Inside a toy quadcopter's body, this part guides the battery, carries the flight board and keeps the battery door's hinge pegs down; 30,000 are needed a year. With x across, y toward the tail and z up from the shells' joint, the 70 x 34 x 17 mm pack slides in from the tail to y -18, with its underside at z -9.4, and needs a space 36 wide and 19 high; the shell's floor lies at z -12.8; four floor posts with 3.2 mm spigots, 0.9 high, end at z 9.6 at (±22, ±18), and 2 mm screws come down into them through the board, whose underside is at z 13.6 and whose 2 mm locating holes are at (±22, -23). The door's 2 mm pegs, from x ±18 to ±20, lie in open-topped seats at y 65.4, z -11.75, its catch needs the middle free behind y 55, shell tubes stand at (±23.5, 31), and a 10.2 x 5.2 mm power connector with 1.8 mm leads must be stowed above the pack and its pull kept off the board.

One ABS moulding can do all these jobs, because the board lies directly above the pack. A 1.2 mm deck at z 9.6 forms the bay's ceiling, 19 mm above the pack's underside. Walls 0.9 mm thick at their tips hang from it 36.5 mm apart at the floor and 36 mm at the deck, and a cross rib stops the pack at the front. Near both ends of the bay the walls' tips end at z -12.5, 0.3 mm above the floor. Tips that reached z -12.8 would touch the floor with no gap, and a wall moulded a little long would hold the deck off its posts.

The deck rests on the ends of the four posts, and their spigots centre it. Rings above them lift the board to z 13.6, so the board's screws clamp both pieces. Two 1.8 mm dowels locate the board.

At the tail the walls end 0.3 mm above the door's pegs and keep them in their seats. Over the ribs that form these seats, whose tops lie at z -10.55, the walls are cut 0.2 mm higher than over the pegs, to z -10.25. This leaves 0.3 mm there too, where a straight edge would leave 0.1 mm and a long wall could again lift the deck. The deck's middle is cut away behind y 52 for the catch. Two guides 10.6 mm apart hold the connector, and slots of 1.6 mm pinch the 1.8 mm leads. Everything draws straight up or down, so the mould needs no slide.

The model, in build123d:

```python
"""Battery cradle."""

import math
from build123d import *

WALL = 1.2
DRAFT = 0.6
GAP = 0.1
TIP_GAP = 0.3  # under the walls' tips, so that the deck rests on its posts alone
LARGE = dict(d=2, pilot=1.6, clear=2.2, head=4.3, boss=4.4, tube=6.3)  # seats of the 2 mm tapping screws
FLOOR_Z = -14
FLOOR_IN = FLOOR_Z + WALL
TAIL_Y = 68
BATTERY, BATTERY_Y, BATTERY_Z = (34, 70, 17), -18, -9.4  # size, front end, underside
BATTERY_END = BATTERY_Y + BATTERY[1]
BAY_HALF = 18.25
DECK_Z, DECK_END = 9.6, 52
BOARD_Z = 13.6
BOARD_T = 1
BOARD_SCREWS = [(x, y) for x in (22, -22) for y in (18, -18)]
BOARD_DOWELS, BOARD_DOWEL_D = [(x, -23) for x in (22, -22)], 1.8
PILOT_D, PILOT_H = 3.2, 0.9  # the spigot on a boss, which centres the piece that is screwed to it
HINGE_Y = 65.4
HINGE_Z = -11.75
PEG_D = 2
POWER_X, POWER_Y, POWER_PLUG, POWER_ENDS = 10.5, 44.5, (10.2, 5.2), (-13.5, 7)  # XT30 pair: place of its seam, section, ends
GRIP_X, GRIP_Y, GRIP_SLOT = -12, (33, 36), 1.6  # two slotted ribs pinch the 1.8 supply leads


def ruled(*sections):
    """A solid with straight sides through polygons of space points."""
    return Solid.make_loft([Wire.make_polygon(s) for s in sections], ruled=True)


def taper(root, tip, draft=DRAFT):
    return abs(tip - root) * math.tan(math.radians(draft))


def rod(x, y, z0, z1, d):
    return Solid.make_cylinder(d / 2, abs(z1 - z0), Plane((x, y, min(z0, z1))))


def cone(x, y, z0, z1, d0, d1):
    return Solid.make_cone(d0 / 2, d1 / 2, abs(z1 - z0), Plane((x, y, z0), z_dir=(0, 0, z1 - z0)))


def post(x, y, root, tip, d):
    """A drafted boss or core pin, d across at its tip."""
    return cone(x, y, root, tip, d + 2 * taper(root, tip), d)


def rib(x0, x1, y0, y1, root, tip):
    """A drafted rib or blade of steel, with these sizes at its tip."""
    (x0, x1), (y0, y1) = sorted((x0, x1)), sorted((y0, y1))
    return ruled(*([(x0 - g, y0 - g, z), (x1 + g, y0 - g, z), (x1 + g, y1 + g, z), (x0 - g, y1 + g, z)] for g, z in ((taper(root, tip), root), (0, tip))))


PEG_FENCE = (HINGE_Y - PEG_D / 2 - GAP, HINGE_Z + PEG_D / 2 + 0.2)  # y and top of the ribs that seat the door's pegs


def cradle_seats():
    """For the spigots of the four posts that the cradle stands on."""
    return [rod(x, y, DECK_Z, DECK_Z + PILOT_H + GAP, PILOT_D + 2 * GAP) for x, y in BOARD_SCREWS]


outer, end, top = BAY_HALF + 1.6, HINGE_Y + PEG_D / 2 - 0.3, DECK_Z + WALL
(x, y), front = BOARD_SCREWS[0], BOARD_DOWELS[0][1] - 2.5
with BuildPart() as cradle:
    with BuildSketch(Plane.XY.offset(DECK_Z)):
        with Locations((0, front)):
            RectangleRounded(2 * x + 6, y + 3 - front, 3, align=(Align.CENTER, Align.MIN))
        Rectangle(2 * outer, end + 0.3, align=(Align.CENTER, Align.MIN))
        with Locations((0, DECK_END)):
            Rectangle(2 * BAY_HALF - 0.6, 20, align=(Align.CENTER, Align.MIN), mode=Mode.SUBTRACT)
        with Locations((0, 2)), GridLocations(11, 19, 3, 2):
            RectangleRounded(8.5, 16, 1.5, mode=Mode.SUBTRACT)
        with GridLocations(2 * outer + 10, 1, 2, 1):
            RectangleRounded(10, 2 * y - 9, 3, mode=Mode.SUBTRACT)
    extrude(amount=WALL)
    add([rib(s * BAY_HALF, s * (BAY_HALF + 0.9), BATTERY_Y - 1.2, end, DECK_Z, FLOOR_IN + TIP_GAP) for s in (1, -1)])
    add(rib(-BAY_HALF - 0.5, BAY_HALF + 0.5, BATTERY_Y - 1.2, BATTERY_Y - 0.2, DECK_Z, BATTERY_Z + 5))
    add(rib(-outer, outer, BATTERY_Y + 7, BATTERY_END - 3, FLOOR_Z, BATTERY_Z + 11), mode=Mode.SUBTRACT)
    add([post(x, y, top, BOARD_Z, LARGE["boss"] + 0.4) for x, y in BOARD_SCREWS])
    tip = BOARD_Z + BOARD_T + 0.2
    add([p for x, y in BOARD_DOWELS for p in (post(x, y, top, tip, BOARD_DOWEL_D), cone(x, y, tip, tip + 0.6, BOARD_DOWEL_D, BOARD_DOWEL_D - 0.9))])
    guide, far = POWER_PLUG[0] / 2 + 2 * GAP, POWER_Y + POWER_ENDS[0]
    add([rib(POWER_X + s * guide, POWER_X + s * (guide + 0.9), far, POWER_Y + 2, top, top + 3.5) for s in (1, -1)])  # the power pair is stowed between these
    add([rib(GRIP_X + s * GRIP_SLOT / 2, GRIP_X + s * 3.5, y - 0.5, y + 0.5, top, top + 5) for s in (1, -1) for y in GRIP_Y])
    add([post(x, y, BOARD_Z, DECK_Z, LARGE["clear"]) for x, y in BOARD_SCREWS] + cradle_seats(), mode=Mode.SUBTRACT)
    add(rib(-outer, outer, PEG_FENCE[0] - 1.5, TAIL_Y, FLOOR_Z, PEG_FENCE[1] + GAP), mode=Mode.SUBTRACT)  # the walls' ends keep the door's pegs down
    add(rib(-outer, outer, PEG_FENCE[0] - 2, PEG_FENCE[0], FLOOR_Z, PEG_FENCE[1] + TIP_GAP), mode=Mode.SUBTRACT)  # and stay clear of the ribs that seat them

result = cradle.part
```
